This is the left side of a router's moving gantry; it holds one end of the cross rods and the motor that drives the carriage. Measure back and up from the front lower corner. It stands on a plate with M5 screws at 7, 45 and 78 mm back and 4 mm pins at 26 and 62 mm, standing 8 mm up. Two 12 mm rods with M6 threads in their ends meet the inner face 57 mm back, at 94 and 166 mm up. The motor, a NEMA 17 with a 22 mm pilot and four M3 threads on a 31 mm square, sits outside at 57 back and 130 up, and its 14 mm coupling passes inward. An angle beam fits over the rear top corner, 85 back and 187 up, with an M5 screw at 65 back and M4 screws at 88 and 176 up. A cable bracket needs two M3 threads inside, at 21 and 33 back, 10 up. Sideways load is at most 220 N at motor height. 2,000 a year.

Everything here meets a flat plate or its edges, so I start from an extruded 6063-T6 flat of 12 x 85 mm, saw it to 187 mm and mill the rest. If this upright alone took 220 N at 130 mm, the foot would see 220 x 130 / 2,040 = 14 MPa.

The rods sit in 2 mm deep seats on the inner face, with 6.6 mm holes behind for their end screws. The 22 mm motor bore goes right through. It centres the pilot and leaves 4 mm round the coupling, so the motor needs no standoffs.

The foot has three M5 threads and two reamed holes that slip over the pins and set the upright square. Two extruded 4.2 mm holes run up from the foot and come out in the sloping front edge, and the front one serves as the core for the first foot thread. The top and rear edges are tapped for the beam, and the inner face for the cable bracket.

Above 79 mm the front edge leans back 35 mm to the top.

The model, in build123d:

```python
"""Left upright."""

import math
from build123d import *

PITCH = {3: 0.5, 4: 0.7, 5: 0.8, 6: 1.0}
CLEAR = {3: 3.4, 4: 4.5, 5: 5.5, 6: 6.6}
LEAD_IN = 0.4
DOWEL_D = 4
DOWEL_DEPTH = 9
DOWEL_SLIP = DOWEL_D + 0.03
PAD_T = 2
ROD_D = 12
ROD_SEAT = 2
MOTOR_PILOT = 22
MOTOR_HOLES = [(x, y) for x in (-15.5, 15.5) for y in (-15.5, 15.5)]
GANTRY_Y = 258
GANTRY_DEPTH = 85
GANTRY_T = 12
TIE_Z = 46
FOOT_Z = TIE_Z + GANTRY_T
UPRIGHT_H, KNEE_H, RAKE, RAKE_R = 187, 79, 35, 6
PORTS, PORT_D = (7, 14.5), 4.2
FOOT_SCREWS, TOP_SCREW = (PORTS[0], 45, 78), 65
BEAM_SCREWS, FOOT_DOWELS = (88, 176), (26, 62)
X_AXIS_Y, X_AXIS_Z, X_RODS = 315, 188, (-36, 36)
LINK_PITCH = 24
LINK_H = 20
LINK_TURN = 36
LINK_ANGLES = [0, *[k * LINK_TURN for k in range(1, 5)], *[180] * 6]
SHEET_T = 3
CHAIN_Y = 149
CHAIN_Z = PAD_T + SHEET_T + LINK_H / 2
PINS = [(CHAIN_Y, CHAIN_Z)]
for turn in map(math.radians, LINK_ANGLES):
    PINS.append((PINS[-1][0] - LINK_PITCH * math.cos(turn), PINS[-1][1] + LINK_PITCH * math.sin(turn)))
HANGER_HOLES = (5, 17)
HANGER_HOLE_Z = -11
HANGER_Y, HANGER_Z = PINS[-1][0] + 5, PINS[-1][1] - LINK_H / 2
DOWN = (Align.CENTER, Align.CENTER, Align.MAX)
X, Y, Z = Vector(1, 0, 0), Vector(0, 1, 0), Vector(0, 0, 1)


def facing(at, out, across=None):
    """A place whose z looks along out."""
    return Plane(origin=at, z_dir=out, x_dir=across).location


def bore(d, depth, lead_in=0.0):
    """A flat-bottomed hole, down from each current place."""
    Cylinder(d / 2, depth, align=DOWN, mode=Mode.SUBTRACT)
    if lead_in:
        Cone(d / 2, d / 2 + lead_in, lead_in, align=DOWN, mode=Mode.SUBTRACT)


def core_depth(m, depth):
    return depth + 2 * PITCH[m]


def tapped(m, depth):
    """A blind metric thread with its deeper core hole."""
    bore(m, depth)
    bore(m - PITCH[m], core_depth(m, depth))


def strip(x0, x1, y0, y1, mode=Mode.ADD):
    with Locations((x0, y0)):
        Rectangle(x1 - x0, y1 - y0, align=(Align.MIN, Align.MIN), mode=mode)


def corners_at(sketch, *spots):
    return [min(sketch.vertices(), key=lambda v: math.hypot(v.X - x, v.Y - y)) for x, y in spots]


FOOT_TAP = 12
TOP_TAP = 11
BEAM_TAP = 9
HANGER_TAP = 6
UPRIGHT_AXIS = (X_AXIS_Y - GANTRY_Y, X_AXIS_Z - FOOT_Z)
UPRIGHT_HANGER = [(HANGER_Y - GANTRY_Y + y, HANGER_Z - FOOT_Z + HANGER_HOLE_Z) for y in HANGER_HOLES]


def gantry_section(ports):
    """Flat bar 12 x 85 with two fine grooves in its front edge."""
    with BuildSketch() as section:
        strip(-GANTRY_T / 2, GANTRY_T / 2, 0, GANTRY_DEPTH)
        with Locations((-2, 0), (2, 0)):
            Polygon((-0.7, 0), (0.7, 0), (0, 0.7), align=None, mode=Mode.SUBTRACT)
        for y in ports:
            with Locations((0, y)):
                Circle(PORT_D / 2, mode=Mode.SUBTRACT)
    return section.sketch


def upright_outline():
    with BuildSketch() as side:
        Polygon((0, 0), (GANTRY_DEPTH, 0), (GANTRY_DEPTH, UPRIGHT_H), (RAKE, UPRIGHT_H), (0, KNEE_H), align=None)
        fillet(corners_at(side, (RAKE, UPRIGHT_H)), RAKE_R)
    return side.sketch


inward = 1
centre_d = MOTOR_PILOT
motor_holes = MOTOR_HOLES
hanger_holes = UPRIGHT_HANGER

y, z = UPRIGHT_AXIS
inner = lambda v, w: facing((inward * GANTRY_T / 2, v, w), X * inward)
with BuildPart() as post:
    extrude(gantry_section(PORTS), UPRIGHT_H)
    extrude(Plane.YZ * upright_outline(), GANTRY_T, both=True, mode=Mode.INTERSECT)
    with Locations(*[inner(y, z + dz) for dz in X_RODS]):
        bore(ROD_D, ROD_SEAT, LEAD_IN)
        bore(CLEAR[6], GANTRY_T)
    with Locations(inner(y, z), facing((-inward * GANTRY_T / 2, y, z), X * -inward)):
        bore(centre_d, GANTRY_T, LEAD_IN)
    for v, w in motor_holes:
        with Locations(inner(y + v, z + w)):
            bore(CLEAR[3], GANTRY_T)
    for v, w in hanger_holes:
        with Locations(inner(v, w)):
            tapped(3, HANGER_TAP)
    with Locations(*[facing((0, v, 0), -Z) for v in FOOT_SCREWS]):
        tapped(5, FOOT_TAP)
    with Locations(*[facing((0, v, 0), -Z) for v in FOOT_DOWELS]):
        bore(DOWEL_SLIP, DOWEL_DEPTH + 1, LEAD_IN)
    with Locations((0, TOP_SCREW, UPRIGHT_H)):
        tapped(5, TOP_TAP)
    with Locations(*[facing((0, GANTRY_DEPTH, w), Y) for w in BEAM_SCREWS]):
        tapped(4, BEAM_TAP)

result = post.part
```
